Two fans stand side by side behind the face of a power module, and this part carries their front ends. Origin: the module's lower left front corner; x right, y back, z up; mm.

The fans' front faces lie at y=7, centred at (x,z) (43.25,42.5) and (124.25,42.5): 80 frames, 76 bores, holes 71.5 apart for 5 mm countersunk screws driven from the front. Each weighs 0.31 kg. The module's walls have inner faces at x=1 and 166.5, with 3.2 rivets at (y,z) (13.5,22), (13.5,72.5) and (26,8.5). The floor's top is z=1; the face's back is y=1.

A 4.2 standoff is pressed in at (82.5,60) and brings up to 50 N of forward pull from the handle. A lamp board lies against the plane y=7, on two M3 screws at (139.5,87) and (139.5,95). Otherwise keep the space above the fans free for wiring. Dry indoor air; 40,000 a year.

A flat plate between the walls, with a flange folded back at each side, does the job. It is 1 mm galvanised steel from a progressive die, like any bracket at this volume.

The plate lies at y=6 to 7, directly on the fan frames, which leaves 5 mm to the face for screw heads. Its two openings match the fans' 76 mm bores, so no edge stands in the air. The eight fan screws are countersunk.

The flanges run back 38 mm, to y=44, and so take all three rivets on each side, including the low one at y=26. The standoff sits between the openings, where the web has widened; at least 2.8 mm of metal remains around its hole.

The plate stops at the fans' top, z=82.5, to leave the wiring space open. Only an ear 8 mm wide rises to z=99 for the lamp board. Its M3 threads are in collars drawn forward, so the board lies flat on the other side.

The model, in CadQuery:

```python
"""Fan plate."""

import cadquery as cq

W = 167.5
T = 1
MID_Y = 55  # midway between the low rivets: y=26, and y=84 behind this part
RIVET_HOLE = 3.3
PLATE_RIVETS = [(y, z) for y in (13.5, 96) for z in (22, 72.5)]  # the pair at y=96 lies behind this part
LAP_RIVETS = [(MID_Y + s * 29, 8.5) for s in (-1, 1)]
M3 = 3
COLLAR = 1
STRAP_X = 82.5
STAY = (STRAP_X, 60)
STAY_L = 5
FAN = 80
FAN_HOLES = 71.5
FAN_BORE = 76
FAN_X, FAN_Y, FAN_Z = [W / 2 + s * 40.5 for s in (-1, 1)], T + STAY_L + T, 42.5
FAN_TOP = FAN_Z + FAN / 2
FAN_SCREWS = [(x + a * FAN_HOLES / 2, FAN_Z + b * FAN_HOLES / 2) for x in FAN_X for a in (-1, 1) for b in (-1, 1)]
FAN_HEAD = 6.5
FAN_SINK = 5.1
PLATE_FLANGE = 38
EAR_X = (135.5, 143.5)
LAMP_SCREWS = [(139.5, 87), (139.5, 95)]
LAMP_BOARD = (117, 144, 83, 99)
STANDOFF_D = 4.2

BACK = FAN_Y - T  # the face where the fans' screws enter
RELIEF_X = 3.5 * T  # the web ends here, beside the bends


def block(x, y, z):
    """A box between limits."""
    return cq.Workplane("XY", origin=(x[0], y[0], z[0])).box(x[1] - x[0], y[1] - y[0], z[1] - z[0], centered=False)


web = block((RELIEF_X, W - RELIEF_X), (BACK, FAN_Y), (T, FAN_TOP))
ear = block(EAR_X, (BACK, FAN_Y), (FAN_TOP, LAMP_BOARD[3]))

# A flange toward the module's back, with an inside radius of T
flange = (
    cq.Workplane("XY", origin=(0, 0, 2 * T))
    .moveTo(4 * T, BACK)
    .lineTo(3 * T, BACK)
    .tangentArcPoint((T, BACK + 2 * T), relative=False)
    .lineTo(T, BACK + PLATE_FLANGE)
    .lineTo(2 * T, BACK + PLATE_FLANGE)
    .lineTo(2 * T, BACK + 2 * T)
    .tangentArcPoint((3 * T, FAN_Y), relative=False)
    .lineTo(4 * T, FAN_Y)
    .close()
    .extrude(FAN_TOP - 2 * T)
)

# Extruded holes, tapped M3
collars = (
    cq.Workplane("XZ", origin=(0, FAN_Y, 0))
    .pushPoints(LAMP_SCREWS)
    .circle((M3 + T) / 2)
    .extrude(T + COLLAR)
)

plate = (
    web.union(ear)
    .union(flange)
    .union(flange.mirror("YZ", (W / 2, 0, 0)))
    .union(collars)
)

# Fan screws, countersunk
plate = (
    plate.copyWorkplane(cq.Workplane("XZ", origin=(0, BACK, 0)))
    .pushPoints(FAN_SCREWS)
    .cskHole(FAN_SINK, FAN_HEAD, 90)
)

# Fan bores, lamp screws and stay
plate = (
    plate.copyWorkplane(cq.Workplane("XZ", origin=(0, BACK - COLLAR, 0)))
    .pushPoints([(x, FAN_Z) for x in FAN_X])
    .hole(FAN_BORE)
    .pushPoints(LAMP_SCREWS)
    .hole(M3)
    .pushPoints([STAY])
    .hole(STANDOFF_D)
)

# Rivet holes, through both flanges
rivets = cq.Workplane("YZ").pushPoints(PLATE_RIVETS + LAP_RIVETS).circle(RIVET_HOLE / 2).extrude(W)

result = plate.cut(rivets)
```
